A control desk for a foam cutter needs its back and two sides. Positions are across from the centre, back from the front, and up from the floor.

- Stands on a floor plate 1,140 x 480 mm, top at 80 mm.
- The sides follow a sloping console: its front edge stands out 40 mm between 916 and 977 mm up, and it rises to 1,065 mm at 400 mm back; from there the top is level.
- Inside, a 33 kg board of controls hangs from the back on four 76 mm pillars, at ±480 mm, 480 and 860 mm up.
- One 120 mm fan in each side, 255 mm back and 885 mm up, blows out; air must enter low down.
- Eight M32 cable glands in the back, 140 mm up.
- A handle on each side, on two M5 screws 120 mm apart, 250 mm back and 650 mm up.
- 40 a year.

Back and sides are one sheet of DC01, 1.52 mm thick, laser-cut and folded twice at 90°. This saves two long corner welds, and the cut-outs come in the same cut. The blank is about 2,174 x 985 mm, so it fits a 2,500 x 1,250 mm sheet. DC01 folds cleanly to the 2 mm inner radius and takes powder coat.

The board's four holes lie 90 mm from the folded corners, where the thin back is stiffest.

Air enters through 60 slots of 105 x 9 mm in the back, between 210 and 518 mm up, and crosses the cabinet to the fans near the top. The slots add up to 55,700 mm², 2.7 times the two fan openings, so they don't choke the flow.

Eight 32.5 mm holes take the glands, below the slots. Two 5.5 mm holes in each side take a handle.

CAD program (FreeCAD, mm):

```python
"""Desk shell, drawn lying on its back: x across from the centre, y up from the floor, z forward from the back's outer face."""

import FreeCAD as App
import Part
from FreeCAD import Vector

SKIN = 1.52
LIGHT = 6.35
BEND_R = 2
CLEAR = {4: 4.5, 5: 5.5, 6: 6.6, 8: 9, 10: 11}
FAN = 120
FAN_HOLES = 105
DESK_W, DESK_D, DESK_H, PLINTH_H, NOSE, NOSE_Z0, NOSE_Z1, DESK_FLAT = 1140, 480, 1065, 74, 40, 916, 977, 80
DESK_Z = PLINTH_H + LIGHT
GLAND_HOLE = 32.5
VENTS = [(x, 210 + 22 * k) for x in (-360, -120, 120, 360) for k in range(15)]  # the fans draw in here
DESK_FAN = (255, 885)
DESK_HANDLE = (250, 650)
HANDLE_HOLES = (-60, 60)
MAINS_X = 420
DESK_GLANDS = (*range(-500, 0, 80), MAINS_X)
GLAND_Z = 140
BOARD_Z = 670
BOARD_HOLES = [(x, z) for x in (-480, 480) for z in (-190, 190)]
BOX_SLOT = (105, 9)
X = Vector(1, 0, 0)
Z = Vector(0, 0, 1)


def square(pitch):
    return [(a * pitch / 2, b * pitch / 2) for a in (-1, 1) for b in (-1, 1)]


def on_side(y, z):
    """Where a point of the cabinet's side, y from the front and z from the floor, lies in the shell's frame."""
    return Vector(0, z, DESK_D - y)


def back_holes(points, d):
    """Cutters for round holes through the back."""
    return [Part.makeCylinder(d / 2, SKIN + 2, Vector(x, y, -1), Z) for x, y in points]


def side_holes(points, d):
    """Cutters for round holes through both sides."""
    start = X * (-DESK_W / 2 - 1)
    return [Part.makeCylinder(d / 2, DESK_W + 2, on_side(y, z) + start, X) for y, z in points]


def slot(x, y, length, width):
    """Cutter for a slot through the back, lying across."""
    r = width / 2
    a = length / 2 - r
    outline = Part.Wire([
        Part.LineSegment(Vector(x - a, y - r, -1), Vector(x + a, y - r, -1)).toShape(),
        Part.Arc(Vector(x + a, y - r, -1), Vector(x + a + r, y, -1), Vector(x + a, y + r, -1)).toShape(),
        Part.LineSegment(Vector(x + a, y + r, -1), Vector(x - a, y + r, -1)).toShape(),
        Part.Arc(Vector(x - a, y + r, -1), Vector(x - a - r, y, -1), Vector(x - a, y - r, -1)).toShape(),
    ])
    return Part.Face(outline).extrude(Z * (SKIN + 2))


def round_bends(solid, z, r):
    """Round the two upright edges where the back, at height z, meets the sides."""
    edges = [e for e in solid.Edges if abs(e.CenterOfMass.z - z) < 1e-4 and abs(e.CenterOfMass.x) > 1]
    return solid.makeFillet(r, edges)


side = [(0, DESK_Z), (0, NOSE_Z0), (-NOSE, NOSE_Z0), (-NOSE, NOSE_Z1), (DESK_D - DESK_FLAT, DESK_H), (DESK_D, DESK_H), (DESK_D, DESK_Z)]
points = [on_side(y, z) - X * (DESK_W / 2) for y, z in side]
outer = Part.Face(Part.makePolygon(points + points[:1])).extrude(X * DESK_W)
outer = round_bends(outer, 0, BEND_R + SKIN)

inner = Part.makeBox(DESK_W - 2 * SKIN, DESK_H + 20, DESK_D + NOSE + 20, Vector(-DESK_W / 2 + SKIN, 0, SKIN))
inner = round_bends(inner, SKIN, BEND_R)
shell = outer.cut(inner)

cutters = side_holes([DESK_FAN], FAN - 6)
cutters += side_holes([(DESK_FAN[0] + a, DESK_FAN[1] + b) for a, b in square(FAN_HOLES)], CLEAR[4])
cutters += side_holes([(DESK_HANDLE[0] + y, DESK_HANDLE[1]) for y in HANDLE_HOLES], CLEAR[5])
cutters += back_holes([(x, GLAND_Z) for x in DESK_GLANDS], GLAND_HOLE)
cutters += [slot(x, y, *BOX_SLOT) for x, y in VENTS]
cutters += back_holes([(x, BOARD_Z + z) for x, z in BOARD_HOLES], CLEAR[6])

result = shell.cut(cutters).removeSplitter()
Part.show(result)
```
